- Takes 15 W from a processor and passes it to a flat heat pipe.
- Datum: the middle of the chip.
- Below: a chip 27 x 27 mm, with a soft thermal pad 22 x 22 mm squeezed to 0.4 mm between chip and plate.
- Four posts, 4.4 mm across and threaded M2, stand at x ±20, y ±11. Their tops are level with the plate's underside.
- Above: the pipe, 8 mm wide and 2.5 mm thick, lies along x on the middle line and is soldered on. It starts at x = -22.
- Indoor air of the case, up to 100 °C at the chip.
- One per machine, 60,000 a year.

Heat arrives over a 22 mm square and leaves through a pipe only 8 mm wide, so the plate must carry it sideways and take solder. Copper does both. At 1 mm thick it is blanked from strip in one stroke, with its holes.

The outline is 50 x 30 mm with 3 mm corners. The width covers the 27 mm chip, and the length takes the posts at ±20 with 3.8 mm of metal beyond each hole. The holes are 2.4 mm for M2 screws. At y = ±11, a 4 mm screw head stays 5 mm clear of the pipe's edge, so the screws can be driven after the pipe is soldered on. The flat underside rests on the four posts, and these set the pad's thickness, not the screw torque.

The part in OpenSCAD (millimetres):

```openscad
// Cold plate.

$fn = 96;

COLD = [50, 30];
COLD_T = 1;
COLD_R = 3;
COLD_HOLES = [for (x = [-20, 20], y = [-11, 11]) [x, y]];
CLEAR = 2.4;

linear_extrude(COLD_T)
    difference() {
        offset(r = COLD_R)
            offset(delta = -COLD_R)
                square(COLD, center = true);

        for (p = COLD_HOLES)
            translate(p)
                circle(d = CLEAR);
    }
```
